- Fixes a tubular camera column upright on the shelf of a lift.
- Datum: top of the shelf, on the column's axis; angles run anticlockwise from the right, seen from above.
- Shelf: aluminium, 12 thick, with a 60 bore and M5 threads on an 87 circle at 20, 160, 225 and 315 degrees.
- Column: tube of 110 outside, with its end at z = 4. It is bored to 103 for the first 26, and has 4.5 holes at z = 16, at 0, 180 and 270 degrees.
- A cable plug, 27 across at its ring, is let down through the foot on the axis.
- Worst load: a knock of 150 N, 800 above the shelf, from any side.
- 100 are needed a year.

A knock of 150 N at 800 is 120 N m, and the joint has to take it without letting the tube lean. I turn the foot in one piece from aluminium 6061-T6, so that all its diameters run true to each other.

Below, a pilot of 59.94 enters the shelf's 60 bore by 3 mm and centres it. A flange of 110 x 4 sits on the shelf and carries the tube's end. Above it a spigot of 102.9 fills the tube's 103 bore for 22 mm, and three M4 threads, 9 deep, hold the tube down.

Dry, this joint does let the tube lean. The spigot has 0.1 of play over 21 mm of straight length, which is nearly 4 mm at 800. The screws don't prevent it: from the worst side the knock asks 120 / (2 x 0.055) = 1.1 kN of each of two, an M4 grips by friction with some 0.5 kN, and the tube's 4.5 holes leave it room to slip. So I bond the spigot into the tube with a retaining compound that fills 0.05 all round. Both faces are bare and degreased, the tube is pressed down square on the flange, and the screws are driven before the compound sets. The knock then puts only 0.7 N/mm² of shear on the bond. From then on tube and foot come off the shelf together, by the M5 screws, with a long key down the tube.

Four M5 screws pass through the full height of 26 into the shelf. With the foot tipping over its flange's edge, the hardest-pulled one sees about 0.9 kN, well within an M5.

The 52 bore lets the plug's ring pass with 12.5 mm to spare all round.

The part in build123d (millimetres):

```python
"""Column foot."""

import math
from collections import namedtuple
from build123d import *

SHELF_BORE = 60
FOOT_FLANGE, FOOT_H, FOOT_PCD, FOOT_SCREW_Z, FOOT_SCREW_ANGLES = 4, 26, 87, 16, (0, 180, 270)
COLUMN_D, COLUMN_WALL = 110, 4
ON_FLOOR = (Align.CENTER, Align.CENTER, Align.MIN)
PITCH = {2.5: 0.45, 3: 0.5, 4: 0.7, 5: 0.8, 6: 1, 8: 1.25}
CLEARANCE = {3: 3.4, 4: 4.5, 5: 5.5, 6: 6.6, 8: 9}
LEAD_IN = 0.4
Holes = namedtuple("Holes", "kind d depth places pitch", defaults=[None])  # places: z points out of the hole


def polar(r, degrees):
    return r * math.cos(math.radians(degrees)), r * math.sin(math.radians(degrees))


def circle_of(d, angles=(45, 135, 225, 315), centre=(0, 0)):
    return [(centre[0] + polar(d / 2, a)[0], centre[1] + polar(d / 2, a)[1]) for a in angles]


def above(z, points):
    return [Pos(x, y, z) for x, y in points]


def radial(r, z, angles):
    return [Rot(0, 0, a) * Pos(r, 0, z) * Rot(0, 90, 0) for a in angles]


def clear(d, depth, places):
    return Holes("through", CLEARANCE[d], depth, places)


def blind(d, depth, places):
    """Tapped to this depth, and drilled three pitches further."""
    return Holes("blind", d, depth, places, PITCH[d])


def drill(*groups):
    """Takes the holes out of the part that is being built."""
    for holes in groups:
        with Locations(*holes.places):
            with Locations((0, 0, -holes.depth)):
                Cylinder(holes.d / 2, holes.depth, align=ON_FLOOR, mode=Mode.SUBTRACT)
            if holes.kind == "blind":
                with Locations((0, 0, -holes.depth - 3 * holes.pitch)):
                    Cylinder((holes.d - holes.pitch) / 2, holes.depth, align=ON_FLOOR, mode=Mode.SUBTRACT)


def turned(*points):
    """The half section, in (radius, z), of a piece that is round about z."""
    with BuildSketch(Plane.XZ) as section:
        with BuildLine():
            Polyline(*points, close=True)
        make_face()
    return section.sketch


FOOT_SCREWS = circle_of(FOOT_PCD, (20, 160, 225, 315))
COLUMN_BORE = COLUMN_D - 2 * COLUMN_WALL
COLUMN_SOCKET = COLUMN_BORE + 1
FOOT_SPIGOT, FOOT_PILOT, FOOT_PILOT_L, FOOT_BORE = COLUMN_SOCKET - 0.1, SHELF_BORE - 0.06, 3, 52  # retaining compound fills the 0.05 all round the spigot
FOOT_SEATS = above(FOOT_H, FOOT_SCREWS)
FOOT_HOLES = [clear(5, FOOT_H, FOOT_SEATS), blind(4, 9, radial(FOOT_SPIGOT / 2, FOOT_SCREW_Z, FOOT_SCREW_ANGLES))]

r, spigot, pilot, bore = COLUMN_D / 2, FOOT_SPIGOT / 2, FOOT_PILOT / 2, FOOT_BORE / 2
with BuildPart() as part:
    revolve(turned((bore, -FOOT_PILOT_L), (pilot - LEAD_IN, -FOOT_PILOT_L), (pilot, LEAD_IN - FOOT_PILOT_L), (pilot, 0), (r, 0), (r, FOOT_FLANGE), (spigot, FOOT_FLANGE),
                   (spigot, FOOT_H - 1), (spigot - 1, FOOT_H), (bore + 1, FOOT_H), (bore, FOOT_H - 1)), Axis.Z)
    drill(*FOOT_HOLES)

result = part.part
```
